Someone in a hurry must be able to stop a robotic mower by hitting this control anywhere on its top, with up to 50 N. Zero is the middle of the top. The lid around it has an opening 66 mm long, 61 mm wide at the rear and 53 mm at the front, and slopes about 7 degrees down to the front. Under the lid, the hood offers two saddles for 5 mm pivots, 70 mm behind zero, 60 mm to each side and 9 mm down. They are open at the top; a washer, screwed on behind each once the button is in, keeps its pivot from lifting when the front edge is hit. A coil spring, 15 mm across, pushes up from 22 mm below and should press with 5 to 8 N. A separate foot is screwed on at 32 mm below; it works a switch and lands on a fixed stop after 4 mm. A display window, 50 mm wide, ends 54 mm behind zero and must stay visible with the lid open. Sun and rain reach it. Annual quantity: 15,000.

A button guided straight down can jam when it is hit at its edge, so this one swings on the two rear pivots. Against the spring, a full press takes 8 N in the middle and 8 × 70/40 = 14 N at the rear edge, which is still easy.

The body is a low box in ASA, with a 2.2 mm wall, blended edges and about 2.5 mm to the lid all round. Its 15 mm skirt reaches below the lid. From there a flat yoke, 2.8 mm thick, runs back to the pivots; its arms spread outward and pass beside the display window. With 50 N on a rear corner, the pivot on that side carries about 22 N, and the arm's root, 19 mm wide, sees 22 × 39 = 860 N mm, near 35 MPa. ASA stands that for a blow, but with little to spare.

A central stem reaches down to the foot and is cored for its screw. Four ribs round it seat and centre the spring. Pivots, yoke and body come out of the mould as one piece.

CAD program (build123d, mm):

```python
"""Stop button."""

import math
from functools import cache
from build123d import *

SIDES = (-1, 1)  # right, left
PILOT = 3.3
BUTTON_X, BUTTON_Z, BUTTON_TILT, BUTTON_WALL, BUTTON_SKIRT, BUTTON_BLEND = 84, 288, 5, 2.2, 15, 1.5
BUTTON_PLAN = (-30, 31, 28, 24, 5)  # rear, front, their half widths, corner radius
BUTTON_ARM = 70
PIVOT_Y = 60
PIVOT_D = 5
PIVOT_X, PIVOT_Z = BUTTON_X - BUTTON_ARM, BUTTON_Z - BUTTON_SKIRT + BUTTON_ARM * math.tan(math.radians(BUTTON_TILT))
YOKE, YOKE_THICKNESS = [(35, 26), (PIVOT_X, 46), (PIVOT_X, 58), (30, 58), (62, 26)], 2.8  # half outline
STEM_D = 8
STEM_FOOT = 256
SPRING_D = 15
SPRING_TOP = 283


def lean(degrees):
    return math.tan(math.radians(degrees))


def post(x, y, start, end, d, draft=0.0, plane=Plane.XY):
    """A round of diameter d at start that widens by draft toward end."""
    at = Plane(plane.from_local_coords((x, y, start)), plane.x_dir, plane.z_dir * math.copysign(1, end - start))
    length = abs(end - start)
    return Solid.make_cone(d / 2, d / 2 + length * lean(draft), length, at) if draft else Solid.make_cylinder(d / 2, length, at)


def pilot(x, y, mouth, end, d=PILOT, plane=Plane.XY):
    """The drafted hole for a thread-forming screw."""
    return post(x, y, mouth, end, d + 0.1, -0.55, plane)


def rib(points, thickness, at=Location()):
    """A rib with the (x, z) outline, as thick as given at its first corner and drafted away from it."""
    root = points[0][1]
    way = math.copysign(1, sum(z - root for _, z in points))
    half = lambda z: thickness / 2 - way * (z - root) * lean(0.6)
    return Solid.make_loft([Wire.make_polygon([(x, s * half(z), z) for x, z in points]) for s in SIDES], ruled=True).moved(at)


def sideways(x, y, z, length, d, draft=0.0):
    """A round that starts at the point and runs along y."""
    return post(0, 0, 0, length, d, draft, Plane((x, y, z), (1, 0, 0), (0, 1, 0)))


def both(points):
    return [*points, *((x, -y) for x, y in reversed(points))]


def button_form(start, end, draft, grow=0.0, tilt=BUTTON_TILT):
    """The stop button's outline under its sloping top, widening by draft from start to end."""
    x0, x1, w0, w1, radius = BUTTON_PLAN
    wires = []
    for z, g in ((start, grow), (end, grow + abs(end - start) * lean(draft))):
        face = Face(Wire.make_polygon(both([(x0 - g, w0 + g), (x1 + g, w1 + g)])))
        wires.append(face.fillet_2d(max(radius + g, 1), face.vertices()).outer_wire().moved(Pos(0, 0, z - 6) * Rot(0, tilt, 0)))
    return Solid.make_loft(wires, ruled=True)


@cache
def button_body(wall=0.0):
    body = (button_form(0, 6 - BUTTON_SKIRT - wall, 1.5, -wall) + button_form(0, 6 - wall, -35, -wall)).solid()
    slope = Axis((0, 0, 0), (lean(BUTTON_TILT), 0, 1))
    return body if wall else body.fillet(BUTTON_BLEND, [edge for level in body.edges().group_by(slope, tol_digits=1)[2::2] for edge in level])


@cache
def make_stop_button():  # origin in the middle of its top
    stem, seat, coil = STEM_FOOT - BUTTON_Z, SPRING_TOP - BUTTON_Z, SPRING_D / 2
    rim = [(x - BUTTON_X, y, (BUTTON_X - x) * lean(BUTTON_TILT) - BUTTON_SKIRT) for x, y in both(YOKE)]
    with BuildPart() as inside:  # the stem, with four ribs that seat and centre the spring
        add(post(0, 0, stem, 0, STEM_D, 0.5))
        with PolarLocations(0, 4, 45):
            add(rib([(3, 0), (coil + 1.2, 0), (coil + 1, seat), (coil - 1.2, seat), (coil - 1.5, seat - 3), (3, seat - 3)], 1.6))
        add(pilot(0, 0, stem, 2), mode=Mode.SUBTRACT)
        split(bisect_by=Plane(Pos(0, 0, -1) * Rot(0, BUTTON_TILT, 0)), keep=Keep.BOTTOM)
    with BuildPart() as button:
        add(button_body())
        # The yoke lies in the plane of the rim and ends in the two trunnions
        extrude(Face(Wire.make_polygon(rim)), amount=YOKE_THICKNESS, dir=(0, 0, 1))
        add([sideways(-BUTTON_ARM, s * YOKE[1][1], PIVOT_Z - BUTTON_Z, s * (PIVOT_Y + 3 - YOKE[1][1]), PIVOT_D) for s in SIDES])
        add(button_body(BUTTON_WALL), mode=Mode.SUBTRACT)
        add(inside.part)
    return button.part


result = make_stop_button()
```
